This is the sliding member of a drone's sprung landing leg. Heights are from the conical shoulder (118°) inside the nylon housing, up positive.

- Housing: 12 mm bore above the shoulder; below it a 10.2 mm guide down to −12.
- Spring above: inside diameter 8.6 mm, free length 36.5, 4.9 N/mm, its fixed end at +42. It must press the leg out with 10 to 15 N.
- A rubber stop, 8 mm across, has its face at +38 and must end the stroke after 15 mm.
- Rubber foot: blind 9.7 mm bore, floor at −67, with an inner bead 9 to 11 mm above that floor.
- At the ground, −74, 30 N may act sideways.
- The leg should not bounce, and must slide freely despite dust.

8,000 a year are needed.

Acetal slides well on nylon with little grease. I turn it: a moulded bar this thick would sink and lose its fit.

The rod is 10 mm, with 0.2 mm of play in the guide. Sideways, 30 N at 62 mm below the housing gives 1,860 / 98 mm³ = 19 MPa, well within acetal's strength.

The 11.8 mm head rests on the shoulder with a matching cone. It is 8 mm high, which leaves the spring 34 mm: 2.5 × 4.9 = 12 N of preload. A 7 mm stem stands inside the spring and ends at +23, so it meets the rubber after exactly 15 mm.

Against bounce, a groove in the head with a 9.45 mm root holds a greased O-ring. The bore leaves it 1.28 mm for its 1.5 mm section, and that friction damps the stroke.

Near the lower end a 9 mm groove takes the foot's bead; the chamfered tip helps the foot on.

CAD program (CadQuery, mm):

```python
"""Plunger. z = 0 is the rod's lower end, 67 below the housing's shoulder; z points up.
LEG_SHOULDER and ROD_END are heights from the axis of the drone's arm, 86 above the shoulder."""

import math
import cadquery as cq

LEG_BORE = 12
LEG_SHOULDER = -86
ROD_D, ROD_END = 10, -153
HEAD_H, STEM_D, STEM_H = 8, 7, 15
CONE = math.tan(math.radians(31))  # a 118 degree drill point
ROD_L = LEG_SHOULDER - ROD_END
RING_GROOVE = (9.45, ROD_L + 3, ROD_L + 5)  # root diameter, from, to: a greased O-ring 9 x 1.5, squeezed 13%
FOOT_GROOVE = (9, 9, 11)
PLUNGER = [(0, 0), (4.2, 0), (ROD_D / 2, 0.8), (ROD_D / 2, ROD_L - CONE), (5.9, ROD_L - 0.1 * CONE), (5.9, ROD_L + HEAD_H), (STEM_D / 2, ROD_L + HEAD_H),
           (STEM_D / 2, ROD_L + HEAD_H + STEM_H - 0.5), (3, ROD_L + HEAD_H + STEM_H), (0, ROD_L + HEAD_H + STEM_H)]


def half_section(points):
    return cq.Workplane("XZ").polyline(points).close()


plunger = half_section(PLUNGER).revolve(360, (0, 0, 0), (0, 1, 0))
for root, low, high in (RING_GROOVE, FOOT_GROOVE):
    groove = half_section([(root / 2, low), (LEG_BORE, low), (LEG_BORE, high), (root / 2, high)])
    plunger = plunger.cut(groove.revolve(360, (0, 0, 0), (0, 1, 0)))

result = plunger
```
